- Clamps the inner rings of a screw's thrust bearings, through a spacer 8 across. 600 a year.
- Datum: the spacer's outer face, on the screw's axis; mm.
- The journal is threaded M6 x 0.75.
- A bearing cap with a 12.5 bore surrounds the first 1.2 of length and is fitted over the nut afterwards.
- A coupling hub begins at 5.7.
- Tightening torque is 0.8 N m. The screw is turned from its far end while the nut is held still by a tool from the side.
- The nut must not work loose as the motor reverses, and its locking must spare the journal's thread. 
- The screw's thrust reaches 250 N at a stall.

At 0.8 N m an M6 thread clamps with roughly 0.8 / (0.2 × 0.006) = 670 N, comfortably above the 250 N stall thrust.

The nut is 12 across, so the cap passes over it with 0.25 all round. It is 5.5 long, which fills the space to within 0.2 of the coupling and gives seven turns of thread.

Two 2 mm holes, 1.5 deep and opposite each other, take a pin spanner. A radial M3 thread takes a set screw with a brass tip, which spares the journal's thread. All three lie 3.1 from the bearing face, so they stay clear of the cap and can be reached when it is on.

I turn it from C360 brass, which cuts a clean fine thread. Bearing face and thread are made in one chucking: a face out of square would bend the journal as the nut tightens.

CAD program (CadQuery, mm):

```python
"""Lock nut."""

import cadquery as cq

JOURNAL_D = 6
LOCK_D = 12
LOCK_L = 5.5
TOMMY_D, TOMMY_DEPTH, TOMMY_Z = 2, 1.5, 3.1

nut = (
    cq.Workplane("XY")
    .circle(LOCK_D / 2)
    .circle(JOURNAL_D / 2)  # M6 x 0.75
    .extrude(LOCK_L)
)

# for a pin spanner
tommy = (
    cq.Workplane("YZ", origin=(LOCK_D / 2 - TOMMY_DEPTH, 0, TOMMY_Z))
    .circle(TOMMY_D / 2)
    .extrude(TOMMY_DEPTH)
)
nut = nut.cut(tommy).cut(tommy.rotate((0, 0, 0), (0, 0, 1), 180))

front = cq.Workplane("XZ", origin=(0, 0, TOMMY_Z)).circle(3 / 2).extrude(LOCK_D / 2)
nut = nut.cut(front)

result = nut
```
